- Each pallet truck has two flat pull rods, with a pair of these at each end: 2,400 a year.
- Job: join the rod's bar to a 20 mm pin that turns in a dry bush, 23 mm outside and 20 long.
- Datum: the pin's axis and the rod's mid-plane.
- Bar: 51 mm wide and 15 thick. It starts 55 mm from the axis, and its middle lies 2.5 mm below it.
- At the rod's upper end, a lever and its shims fill the 51 mm between the pair.
- At the low end, a wheel arm runs outside the pair, from 47 mm off the mid-plane.
- At the low end the axis comes down to 31 mm above the floor; keep at least 12 mm free under the part.
- Load: 35 kN pull in the rod, half in each of the pair.

Each piece takes 17.5 kN from a pin into the side of a flat bar. A profile laser-cut from 20 mm S355 plate and welded along the bar does it without machining a fork end from solid.

Twenty millimetres holds the bush's full length and leaves 1.5 mm to the wheel arm. The eye's radius is 17 mm, so 14 mm stays free above the floor. That leaves 5.5 mm of steel beside the 23 mm bore: 17,500 / (2 × 5.5 × 20) = 80 MPa.

From the eye the profile narrows to the bar's 15 mm and runs 60 mm along it for the welds, flush above and below. Tapered on to 11 mm at its far end, it would leave a ledge for fillets, but one of only 2 mm there, which shrinks to nothing at the bar's start. Fillets in these steps would average 1 mm in leg and 0.7 in throat: 17,500 / (2 × 60 × 0.7) = 208 MPa, too much for a weld that is loaded afresh at every lift. So both edges along the bar have a 4 mm bevel at 45°, welded full, with a fillet across the far end; counting 3 mm of throat, the two long seams carry 17,500 / (2 × 60 × 3) = 49 MPa. Only one side of the plate meets the bar, but both are bevelled, so that the same piece fits either side of the rod. The bore is finished after welding, in line with its partner.

The part in FreeCAD (millimetres):

```python
"""Rod cheek. The origin lies on the pin's axis, midway through the plate and so 35.5 mm from the rod's mid-plane; X runs toward the bar and Z up."""

import math
import FreeCAD as App
import Part
from FreeCAD import Vector

LEAD_IN = 0.5  # the chamfer at both ends of a pivot's bore
BUSH_S = 23
ROD_BAR_T = 15
ROD_T = 20
ROD_DROP = 2.5
ROD_SETBACK = 55
ROD_CHEEK_L = 115
WELD_BEVEL = 4  # at 45 degrees, on the edges along the bar


def outline(*corners, y=0):
    """The edges of an open line through corners (x, z); a corner (x, z, radius) is rounded."""
    points = [Vector(c[0], y, c[1]) for c in corners]
    runs = []
    for k, corner in enumerate(corners):
        at = points[k]
        if len(corner) < 3:
            runs.append([at])
            continue
        u, v = (points[k - 1] - at).normalize(), (points[k + 1] - at).normalize()
        half = u.getAngle(v) / 2
        reach = corner[2] / math.tan(half)
        runs.append([at + u * reach, at + (u + v).normalize() * (corner[2] * (1 / math.sin(half) - 1)), at + v * reach])
    edges = []
    for k, run in enumerate(runs):
        if len(run) == 3:
            edges.append(Part.Arc(*run).toShape())
        if k + 1 < len(runs):
            edges.append(Part.LineSegment(run[-1], runs[k + 1][0]).toShape())
    return edges


def pivot_bore(diameter, thickness):
    """The cutter of a bore along Y with a lead-in at both ends, through a plate that lies about the XZ plane."""
    r, h = diameter / 2, thickness / 2
    section = [(0, h), (r + LEAD_IN, h), (r, h - LEAD_IN), (r, -h + LEAD_IN), (r + LEAD_IN, -h), (0, -h), (0, h)]
    face = Part.Face(Part.makePolygon([Vector(x, y, 0) for x, y in section]))
    return face.revolve(Vector(0, 0, 0), Vector(0, 1, 0), 360)


top, low = ROD_BAR_T / 2 - ROD_DROP, -ROD_BAR_T / 2 - ROD_DROP
side = -ROD_T / 2
edges = outline((0, -17), (12, -17, 40), (ROD_SETBACK, low, 40), (ROD_CHEEK_L, low), (ROD_CHEEK_L, top), (ROD_SETBACK, top, 30), (12, 17, 17), (0, 17), y=side)
edges.append(Part.Arc(Vector(0, side, 17), Vector(-17, side, 0), Vector(0, side, -17)).toShape())
cheek = Part.Face(Part.Wire(edges)).extrude(Vector(0, ROD_T, 0))

# the weld bevels, on both sides so that the piece fits either side of the rod
for s in (-1, 1):
    for z, way in ((top, 1), (low, -1)):
        a = Vector(ROD_SETBACK, s * ROD_T / 2, z - way * WELD_BEVEL)
        b = Vector(ROD_SETBACK, s * ROD_T / 2, z + way * WELD_BEVEL)
        c = Vector(ROD_SETBACK, s * (ROD_T / 2 - 2 * WELD_BEVEL), z + way * WELD_BEVEL)
        bevel = Part.Face(Part.makePolygon([a, b, c, a]))
        cheek = cheek.cut(bevel.extrude(Vector(ROD_CHEEK_L - ROD_SETBACK, 0, 0)))

cheek = cheek.cut(pivot_bore(BUSH_S, ROD_T))

result = cheek
Part.show(result)
```
